Design the holder for a turning pin that locks a rack panel to its rail. It is pushed into the panel's ear from the front and stays there.

Sizes in mm, rearward from the ear's front face:

- Ear: 2.06 thick, hole 9.34 wide and 8.84 high.
- Rail behind it: 1.5 to 2.7 thick, 9.5 square hole, up to 0.8 off sideways.
- Pin when home: collar stops at -4; neck 4 diameter to -1.6, with two opposite corners squared out to 2 x 2.15 from the axis but trimmed to 5.6 diameter, which stop the turn at 90 degrees; shank 5.6 diameter, 4 across upright flats, tapering from 0 to 4.4 at 4.5; bead 4.9 at 5.6 to 7.8; waist 3.9 at 8.4 to 9.1; upright blade 5.6 x 1.6 to 11.1, edges notched 0.3; point 3.4 x 0.8 at 12.6.
- The pin starts 4 forward, captive. Pressed home and turned 90 degrees, it locks the holder to the rail without rattle.
- Locked loads: 47 N down, 38 N forward.
- Humid indoor air; 8,000 yearly.

The holder has to snap in and spring, so the base is moulded in PA6. Legs and fingers rise from a channel 2 mm deep in the pad's back, which lengthens them.

The rail's back edge lies 3.56 to 4.76 mm behind the datum. A 4 degree ramp on each leg, from 3.3 to 4.9 mm, wedges there. Shoulders 10.6 mm across back it up; their hold in moist nylon is to be tested. The legs are 7.5 mm across for sideways float and 8.7 mm high to carry the weight on edge.

The turned 5.6 mm blade spreads the lands, 5.3 mm apart, and their ridges drop into its notches.

Two fingers carry barbs 9.4 mm across, which catch 0.28 mm a side behind the ear. Their lips hold the started pin by its waist. The 4.3 x 5.9 mm keyhole passes the shank only upright. The mould opens along the pad's length, with one slide for the keyhole.

The part in CadQuery (millimetres):

```python
"""Clip base. The pad's back, which bears on the ear, at y = 0; the legs toward +y."""

from math import radians, tan
import cadquery as cq

SHEET = 1.9
SQUARE = 9.5  # EIA-310 square hole of the rail
PAD_L, PAD_W, PAD_T = 14, 11.5, 4
BOW, BEVEL = 0.3, 0.5  # of the pad
DRAFT = 0.6
HOLLOW, SLIT, ROOT_R = 2, 1, 0.3  # legs and fingers spring from the floor of a channel in the pad's back
LEGS_ACROSS, LEG_W, LEG_T, LEG_L = 7.5, 8.7, 0.8, 13  # they float 0.8 each way in the ear, for the rack's tolerance
RAMP_FROM, RAMP_TO, RAMP_ANGLE = 3.3, 4.9, 4  # wedges on the back edge of the square in rails of 1.5 to 2.7
RAMP_GRIP = 0.1  # the ramp's foot stands over the square's edge
SHOULDER_AT, SHOULDERS_ACROSS, NOSE_R = 5.15, 10.6, 30
TIP_W, TIP_T, TIP_GAP = 6.5, 0.8, 3.5
RAMP_T, KNEE_AT, KNEE_GAP = 1.1, 9.3, 6.7  # the legs are thickest where the rail bends them most
LAND_AT, LAND_L, LAND_GAP = 10, 1, 5.3  # where the cam spreads the legs
RIDGE_H, RIDGE_ANGLE = 0.3, 40  # detent: a ridge on each land drops into a notch of the cam
FINGER_W, FINGER_T, FINGER_L = 2.8, 0.8, 5  # above and below the plunger
BARB_AT, BARBS_ACROSS, BARB_L = 2.25, 9.4, 0.4  # snap behind the coated ear, and centre the panel in the square
LIPS_D, LIP_L, LIP_LEAD = 4.5, 0.4, 1  # the fingers' lips keep the plunger captive
PLAY = 0.3  # of the plunger in the keyhole
SHANK_D = 5.6
FLATS = 4


def bowed_block(length, width, thickness):
    """Pad: bowed sides, a bevelled front toward -y, and draft on front and back."""
    x, z = width / 2 - BOW, length / 2
    block = (
        cq.Workplane("XZ")
        .moveTo(x, -z)
        .threePointArc((width / 2, 0), (x, z))
        .lineTo(-x, z)
        .threePointArc((-width / 2, 0), (-x, -z))
        .close()
        .extrude(thickness)
        .faces("<Y").edges().chamfer(BEVEL)
    )
    drafted = (
        cq.Workplane("XY", origin=(0, -thickness / 2, 0))
        .rect(2 * width, thickness)
        .extrude(length / 2, taper=DRAFT)
        .mirror("XY", union=True)
    )
    return block.intersect(drafted)


def ridge(crest):
    """Section of the detent: a V that points at the axis from +x."""
    reach = 2 * RIDGE_H
    half = reach / tan(radians(RIDGE_ANGLE))
    return [(crest, 0), (crest + reach, -half), (crest + reach, half)]


outer, edge, land, tip = LEGS_ACROSS / 2, SQUARE / 2 + RAMP_GRIP, LAND_GAP / 2, TIP_GAP / 2
ramp_top = edge + (RAMP_TO - RAMP_FROM) * tan(radians(RAMP_ANGLE))
shoulder, nose = (SHOULDERS_ACROSS / 2, SHOULDER_AT), (tip + TIP_T, LEG_L)
heel, crook, knee = (outer - LEG_T, SHEET), (ramp_top - RAMP_T, SHOULDER_AT), (KNEE_GAP / 2, KNEE_AT)
bore, lip, barb, sunk = (SHANK_D + PLAY) / 2, LIPS_D / 2, BARBS_ACROSS / 2, -HOLLOW - BEVEL
pad = bowed_block(PAD_L, PAD_W, PAD_T)

channel = (
    cq.Workplane("XY")
    .sketch()
    .rect(LEGS_ACROSS + 2 * SLIT, 2 * HOLLOW)
    .vertices()
    .fillet(ROOT_R)
    .finalize()
    .extrude(PAD_L / 2, taper=-DRAFT)
    .mirror("XY", union=True)
)

# legs
leg = (
    cq.Workplane("XY")
    .moveTo(*heel)
    .lineTo(outer - LEG_T, sunk)
    .lineTo(outer, sunk)
    .lineTo(outer, SHEET)
    .lineTo(edge, RAMP_FROM)
    .lineTo(ramp_top, RAMP_TO)
    .lineTo(*shoulder)
    .radiusArc(nose, -NOSE_R)
    .lineTo(tip, LEG_L)
    .lineTo(land, LAND_AT + LAND_L)
    .lineTo(land, LAND_AT)
    .lineTo(*knee)
    .threePointArc(crook, heel)
    .close()
    .extrude(LEG_W / 2, taper=DRAFT)
)
# their tips narrow, to find the rail's hole
narrowing = (
    cq.Workplane("YZ")
    .polyline([(KNEE_AT, LEG_W / 2), (LEG_L, TIP_W / 2), (LEG_L, LEG_W / 2)])
    .close()
    .extrude(PAD_W, both=True)
)
# ridges
detent = (
    cq.Workplane("XZ", origin=(0, LAND_AT, 0))
    .polyline(ridge(land - RIDGE_H))
    .close()
    .extrude(-LAND_L)
)
legs = leg.cut(narrowing).mirror("XY", union=True).union(detent).mirror("YZ", union=True)

# fingers, which the keyhole will part
fingers = (
    cq.Workplane("YZ")
    .polyline([(sunk, 0), (FINGER_L, 0), (FINGER_L, lip + FINGER_T), (BARB_AT + BARB_L, barb), (BARB_AT, barb),
               (BARB_AT, bore + FINGER_T), (sunk, bore + FINGER_T)])
    .close()
    .extrude(FINGER_W / 2, both=True)
    .mirror("XY", union=True)
)


def is_root(e):
    """Edges of the channel's floor behind the fingers and round the legs."""
    c = e.Center()
    on_floor = sunk < c.y < ROOT_R - HOLLOW and abs(c.z) < LEG_W / 2 + ROOT_R
    return on_floor and (abs(c.x) < ROOT_R or FINGER_W < abs(c.x) <= outer)


base = pad.cut(channel).union(legs).union(fingers)
base = base.edges().filter(is_root).fillet(ROOT_R)

# keyhole, running on between the fingers to their lips
lead = FINGER_L - LIP_L - LIP_LEAD
keyhole = (
    cq.Workplane("XY")
    .polyline([(0, -PAD_T), (bore, -PAD_T), (bore - (PAD_T + lead) * tan(radians(DRAFT)), lead),
               (lip, FINGER_L - LIP_L), (lip, FINGER_L), (0, FINGER_L)])
    .close()
    .revolve(360, (0, 0, 0), (0, 1, 0))
    .intersect(cq.Workplane("XY").box(FLATS + PLAY, 2 * LEG_L, PAD_L))
)

result = base.cut(keyhole)
```
